A plastic spray tank hangs under a drone's metal frame by bolts that run up through passages in the tank. Tightened directly, a bolt would crush the plastic. This part has to take its pull.

- Bolt: M6, stainless steel, from below, pulling with about 6 kN.
- Below: a stainless steel washer, 22 mm outside with a 6.6 mm hole, flush with the tank's lower rim.
- Above: the frame's flat underside, 24 mm over that rim, with a 6.6 mm hole.
- Passage in the tank: oval, at least 19 x 15.5 mm. The tank shrinks and swells, and must be free to shift in it.
- A rubber pad between tank and frame has a 14.4 mm hole on the same axis.
- Wet with fertiliser salts.
- 400 pieces a year.

A plain length of tube does this. It is sawn from 6061 stock to 24 mm, which is the distance from washer to frame, and tumbled to remove the burrs. Then it is anodised all over, 20 µm thick, and sealed. Bare metal won't do here: against the stainless washer, wet with fertiliser salts, its end would corrode and the bolt would slacken. The rack holds the sleeve in its bore, so that both ends are fully coated. The coat adds only about 0.01 mm to each face, so the model keeps the bare metal's sizes.

Cut to that length, it stops the bolt from squeezing the tank any further, however hard the bolt is tightened. The rubber pad alone then sets how firmly the tank sits.

The outside is 14 mm. It passes the pad's hole with 0.2 mm a side and leaves the tank 2.5 mm each way along the oval.

A 3 mm wall leaves an 8 mm bore, so the bolt goes through easily from below. The section is 104 mm², and 6 kN presses it with 58 MPa, about a quarter of the metal's yield. The same ring bears on the frame's underside, so the plate isn't dented either.

The part in build123d (millimetres):

```python
"""Tank sleeve. Takes the bolt's pull, so that the tank's column isn't crushed."""

from build123d import *

FRAME_Z = 464
RIM_Z = 440
SLEEVE_D = 14
SLEEVE_WALL = 3


def turned_piece(*profile):
    """A solid of revolution about z, from (radius, z) corners."""
    with BuildPart() as piece:
        with BuildSketch(Plane.XZ):
            Polygon(*profile, align=None)
        revolve(axis=Axis.Z)
    return piece.part


# Sizes of the bare metal; anodising, 0.02 mm thick and sealed, follows the tumbling
outside = SLEEVE_D
bore = SLEEVE_D - 2 * SLEEVE_WALL
length = FRAME_Z - RIM_Z

result = turned_piece((bore / 2, 0), (outside / 2, 0), (outside / 2, length), (bore / 2, length))
```
